Where a robot's forearm rolls on its elbow, three cables of 7, 6 and 6 mm run through a hollow reducer whose input shaft spins at about 2,100 rpm, and this tube must keep them off it. Measured back from the front face of the disc that carries the forearm, the disc has a seat 53 mm across and 3 deep with three M3 threads on a 43 circle, then a 34.2 mm bore; the spinning bore, 36 mm wide, runs from 14 to 86 with the belt pulley on its end, and pulley screw heads reach 87.5. The tube turns with the forearm by ±180 degrees while the cables twist inside it, plugs of 11 x 18 mm are threaded through, and 300 are made a year.

The cables twist and rub inside, and a fast shaft runs close outside. Acetal is slippery and kind to cable jackets, and if the tube ever touches the shaft it wears without scoring the steel. It is turned from rod.

The outside is 34 mm, which leaves 1 mm all round in the spinning bore. A 29 mm bore passes the 11 x 18 plug beside cables already laid, and the wall is then 2.5. Both ends of the bore are chamfered by 1 mm so that no edge cuts a jacket.

The tube is held at one end only, by a collar 52 across and 3 thick that lies flush in its seat under three M3 screws. At 100 mm long, it ends 12.5 mm behind the pulley's screw heads, so the cables leave it clear of everything that spins.

CAD program (CadQuery, mm):

```python
"""J4 cable tube."""

import cadquery as cq

CLEAR = {3: 3.4, 4: 4.5, 5: 5.5, 6: 6.6, 8: 9, 10: 11}

J4_TUBE_D, J4_TUBE_BORE, J4_TUBE_L, J4_TUBE_COLLAR = 34, 29, 100, (52, 3)
COLLAR_BOLTS_PCD = 43

(collar, t), r, inner = J4_TUBE_COLLAR, J4_TUBE_D / 2, J4_TUBE_BORE / 2

tube = (
    cq.Workplane("XZ")
    .polyline([
        (inner + 1, 0),
        (collar / 2, 0),
        (collar / 2, t),
        (r, t),
        (r, J4_TUBE_L - 0.5),
        (r - 0.5, J4_TUBE_L),
        (inner + 1, J4_TUBE_L),
        (inner, J4_TUBE_L - 1),
        (inner, 1),
    ])
    .close()
    .revolve(360, (0, 0, 0), (0, 1, 0))
)

collar_bolts = (
    cq.Workplane("XY")
    .polarArray(COLLAR_BOLTS_PCD / 2, 0, 360, 3)
    .circle(CLEAR[3] / 2)
    .extrude(t)
)

result = tube.cut(collar_bolts)
```
